Background: a cooling fan sits in a notch across the seam of a balloon probe's hull. It must stay with the lower shell when the upper one lifts straight off.

Dimensions are from the hull axis and, for height, from the seam.
- Fan: 80 × 80 × 25 mm, centre 5 mm above the seam, back face 117 mm from the axis. Bore 76.5 mm; M3 screws on a 71.5 mm square.
- A 2 mm foam gasket behind the fan is to be squeezed to 1.4 mm. A flat guard goes behind the seat.
- The notch is 84.4 mm square about the fan's centre, in both shells and in the joint band.
- Lower shell: 0.91 mm thick, outside radius 150 mm at the seam; in section its side is an arc of 96 mm radius. No fasteners may show on it.
- A joint band inside it reaches down to 9 mm below the seam.
- A roof on the upper shell covers the fan from 45.7 mm up.
- The two upper screws carry up to 110 N of lift into the seat.
- Quantity: one a year.

The upper shell has to leave upward, so the seat is a trough: a floor, two sides and a back, open at the top. Its 1.2 mm walls leave 0.7 mm round the fan and 0.3 mm to the notch, and follow the hull's surface outside. The sides end 45 mm above the seam, just under the roof.

The 3 mm back has a 75.5 mm opening and four 7 mm stops, 1.4 mm high, so tightening the screws can't crush the gasket further. The lower holes are 3.4 mm. The upper ones are 4.4 mm, since those screws go on into the other shell and need play.

A 2 mm flange, 10 mm wide, is bonded inside the lower shell and ends 0.3 mm under the band. Its roughly 1,600 mm² of glue sees 110 / 1,600 = 0.07 MPa from the lift itself. The screws pull 23 mm inboard of the glue, whose section modulus is about 15,100 mm³, and that adds 110 × 23 / 15,100 = 0.17 MPa of peel at the flange's lower edge. Some 0.24 MPa in all is still little for epoxy on roughened PA12, and no screw shows. Printing in PA12 powder gives flange and trough in one piece without a mould.

The part in FreeCAD (millimetres):

```python
"""Fan seat. Its sleeve lies in the lower shell's notch; its flange is bonded inside that shell, and ends 0.3 under the band."""

import math
import FreeCAD as App
import Part
from FreeCAD import Vector

THIN = 0.91
M3_CLEAR = 3.4
BOND = 0.05  # glue line
FOAM_SET = 1.4
HULL_R, HULL_DEPTH, SIDE_R, BLEND_R = 150, 84, 96, 20
SIDE_X = HULL_R - SIDE_R
BAND_LOW = -9
FAN_W = 80
FAN_T = 25
FAN_BORE = 76.5
FAN_HOLES = 71.5
FAN_HOLE_D = 4.4
FAN_FACE, FAN_Z, FAN_PLAY = 142, 5, 0.7
SEAT_T, SEAT_STOP_D, SLEEVE_T, SLEEVE_PLAY = 3, 7, 1.2, 0.3
SEAT_FLANGE_W, SEAT_FLANGE_T = 10, 2
DUCT = FAN_W + 2 * FAN_PLAY
SLEEVE = DUCT + 2 * SLEEVE_T
NOTCH = SLEEVE + 2 * SLEEVE_PLAY


def square(side):
    return [(i * side / 2, j * side / 2) for i in (-1, 1) for j in (-1, 1)]


def flat_radius():
    return SIDE_X + math.sqrt((SIDE_R - BLEND_R) ** 2 - (HULL_DEPTH - BLEND_R) ** 2)


def hull_section(off=0.0):
    """Half of the hull's section, grown by off: x is the radius, z the height."""
    flat, grown = flat_radius(), (SIDE_R + off) / (SIDE_R - BLEND_R)
    x, z = SIDE_X + (flat - SIDE_X) * grown, (HULL_DEPTH - BLEND_R) * grown
    top = HULL_DEPTH + off
    # middle of the blend arc
    angle = (math.pi / 2 + math.atan2(HULL_DEPTH - BLEND_R, flat - SIDE_X)) / 2
    mid_x = flat + (BLEND_R + off) * math.cos(angle)
    mid_z = HULL_DEPTH - BLEND_R + (BLEND_R + off) * math.sin(angle)
    lines = Part.makePolygon([Vector(flat, 0, top), Vector(0, 0, top), Vector(0, 0, -top), Vector(flat, 0, -top)])
    arcs = [
        Part.Arc(Vector(flat, 0, -top), Vector(mid_x, 0, -mid_z), Vector(x, 0, -z)),
        Part.Arc(Vector(x, 0, -z), Vector(HULL_R + off, 0, 0), Vector(x, 0, z)),
        Part.Arc(Vector(x, 0, z), Vector(mid_x, 0, mid_z), Vector(flat, 0, top)),
    ]
    return Part.Face(Part.Wire(lines.Edges + [arc.toShape() for arc in arcs]))


def hull(off=0.0):
    """The hull as a solid, grown by off."""
    return hull_section(off).revolve(Vector(0, 0, 0), Vector(0, 0, 1), 360)


FAN_LOWER, FAN_UPPER = square(FAN_HOLES)[::2], square(FAN_HOLES)[1::2]
GUARD_X = FAN_FACE - FAN_T - FOAM_SET - SEAT_T - THIN


def rod(diameter, length, x, y=0, z=0):
    """A cylinder from x outwards, placed from the fan's axis."""
    return Part.makeCylinder(diameter / 2, length, Vector(x, y, FAN_Z + z), Vector(-1, 0, 0))


def fan_holes(x, length):
    """The upper holes are as wide as the fan frame's, since their screws go on into the upper shell."""
    return [
        rod(diameter, length, x, y, z)
        for places, diameter in ((FAN_LOWER, M3_CLEAR), (FAN_UPPER, FAN_HOLE_D))
        for y, z in places
    ]


back, low = FAN_T - FAN_FACE + FOAM_SET, FAN_Z - NOTCH / 2 - SEAT_FLANGE_W

flange = Part.makeBox(
    2 * FAN_T,
    NOTCH + 2 * SEAT_FLANGE_W,
    BAND_LOW - 0.3 - low,
    Vector(-GUARD_X - 2 * FAN_T, -NOTCH / 2 - SEAT_FLANGE_W, low),
)
flange = flange.common(hull(-THIN - BOND)).cut(hull(-THIN - BOND - SEAT_FLANGE_T))

part = Part.makeBox(
    2 * FAN_T,
    SLEEVE,
    SLEEVE / 2 + FAN_W / 2,
    Vector(back + SEAT_T - 2 * FAN_T, -SLEEVE / 2, FAN_Z - SLEEVE / 2),
)
part = part.common(hull()).fuse(flange)
part = part.cut(Part.makeBox(2 * FAN_T, DUCT, DUCT, Vector(back - 2 * FAN_T, -DUCT / 2, FAN_Z - DUCT / 2)))

# stops that set the gasket's squeeze
part = part.multiFuse([rod(SEAT_STOP_D, FOAM_SET, back, y, z) for y, z in square(FAN_HOLES)])

bore = rod(FAN_BORE - 1, 2 * SEAT_T, back + SEAT_T)
part = part.cut([bore] + fan_holes(back + SEAT_T, 2 * SEAT_T))

result = part.removeSplitter()
Part.show(result)
```
